A lever on a cabinet door pushes this tongue up a ramp and behind a catch, which draws the door onto its seal. Positions are for the shut latch, as (along the door towards the catch, out from the door's face), in mm.

- Lever: a 3 mm pin at (18.5, 7), fixed in two prongs 9.6 apart. About this pin the prongs sweep a 17.8 radius, and a web joining them on the outer side sweeps 14.7. The lever turns 47°.
- Base: two cheeks 16.6 apart, with 3.1 wide slots at 15° for a 3 mm guide pin that the tongue carries, at (40, 9). Travel is 10.6.
- Detent: the tongue holds two 5 mm balls and a spring of 4.8 outside diameter between them. They seat in the cheeks at (39.5, 15.5).
- Catch: a window 20 wide, from 53 to 65 along. Its holding face is 7.17 out, and its first 3 mm are a lead-in.
- The catch holds back 80 N.
- Wiped with diluted isopropanol; 400 a year.

Three cross bores, a curved clearance and a thin nose in one small body suit investment casting. I take brass, ream the bores afterwards and chrome it.

The body is 16 mm wide, which leaves 0.3 mm to each cheek. Near the lever it narrows to a 9 mm tail that fits between the prongs. Clearances of 18.3 and 15.2 mm radius let prongs and web swing past with 0.5 mm to spare.

The knee bore is 3.1 mm, so it turns on the lever's pin. The guide bore is 2.97 mm and grips its pin. A 5.1 mm bore lets balls and spring slide.

The nose is 3.6 mm thick with a round end, and bears at 60 mm, 4 mm beyond the lead-in. It tapers to about 12 mm wide, to find the window.

With 80 N on the nose, the knee takes about 71 N across the tail. The tail is weakest where it joins the body: 71 x 14.5 / (9 x 4.7² / 6) = 31 MPa, which cast brass carries easily.

CAD program (CadQuery, mm):

```python
"""Latch tongue, as it lies when shut.

x runs along the door towards the catch. y points into the door, so distances out from its face are negative.
z = 0 is the middle of the tongue's width.
"""

import cadquery as cq

LATCH_H = 21
BASE_L = 46
CAST_R = 0.5
LEVER_W = 16
NOTCH_X = 23
TAIL_W = 9
WEB_SWING = 15.2
PRONG_SWING = 18.3
KNEE = (18.5, -7)
GUIDE = (40, -9)
PIN_TIGHT = 2.97
PIN_LOOSE = 3.1
BOSS_R = 3
NOSE, NOSE_R, NOSE_W, NOSE_TAPER = (60, -5.3), 1.8, 12, 10  # it bears 4 beyond the catch's lead-in
DETENT = (39.5, -15.5)
DETENT_BORE = 5.1


def about(size, middle=0):
    return middle - size / 2, middle + size / 2


def cast_recess(side, width):
    """A block of this outline and width with rounded edges, to be cut away beside the tail."""
    return side.extrude(width / 2, both=True).faces("|Z").edges().fillet(CAST_R)


TONGUE_BORES = [(*KNEE, PIN_LOOSE), (*GUIDE, PIN_TIGHT), (*DETENT, DETENT_BORE)]


def make_tongue_casting():
    under, over, start, tip = KNEE[1] + BOSS_R, KNEE[1] - BOSS_R, NOTCH_X + 4, NOSE[0] + NOSE_R
    plan = [(0, LEVER_W / 2), (tip - NOSE_TAPER, LEVER_W / 2), (tip + 1, NOSE_W / 2)]

    tongue = (
        cq.Workplane("XY")
        .moveTo(start, -LATCH_H)
        .lineTo(BASE_L - 4, -LATCH_H)
        .lineTo(BASE_L + 1.5, NOSE[1] - NOSE_R)
        .lineTo(NOSE[0], NOSE[1] - NOSE_R)
        .threePointArc((tip, NOSE[1]), (NOSE[0], NOSE[1] + NOSE_R))
        .lineTo(BASE_L, NOSE[1] + NOSE_R)
        .lineTo(BASE_L - 4.5, GUIDE[1] + BOSS_R)
        .lineTo(start, GUIDE[1] + BOSS_R)
        .close()
        .extrude(LEVER_W / 2, both=True)
        .edges("|Z")
        .edges(cq.selectors.BoxSelector((GUIDE[0], -LATCH_H - 1, -1), (NOSE[0] - 1, 0, 1)))
        .fillet(3)
    )
    tongue = tongue.cut(
        cq.Workplane("XY").moveTo(*KNEE).circle(WEB_SWING).extrude(LEVER_W, both=True)
    )

    arm = (
        cq.Sketch()
        .push([KNEE])
        .circle(BOSS_R)
        .reset()
        .polygon([
            (KNEE[0], under), (KNEE[0], over), (GUIDE[0], over),
            (GUIDE[0], GUIDE[1] + BOSS_R), (KNEE[0], under),
        ])
        .clean()
    )
    low, high = about(0.2, over)
    tongue = (
        tongue.union(cq.Workplane("XY").placeSketch(arm).extrude(LEVER_W / 2, both=True))
        .edges("|Z")
        .edges(cq.selectors.BoxSelector((KNEE[0] + BOSS_R, low, -1), (GUIDE[0], high, 1)))
        .fillet(CAST_R)
    )

    # the nose tapers, to find the catch
    tongue = tongue.intersect(
        cq.Workplane("XZ")
        .polyline([(x, -z) for x, z in plan] + plan[::-1])
        .close()
        .extrude(LATCH_H)
    )

    # where the lever's prongs pass
    swing = cq.Workplane("XY").moveTo(*KNEE).circle(PRONG_SWING)
    recess = cast_recess(swing, LEVER_W)
    for z in about(TAIL_W + LEVER_W):
        tongue = tongue.cut(recess.translate((0, 0, z)))
    return tongue


piece = make_tongue_casting()
for x, y, d in TONGUE_BORES:
    piece = piece.cut(cq.Workplane("XY").moveTo(x, y).circle(d / 2).extrude(LEVER_W, both=True))

result = piece
```
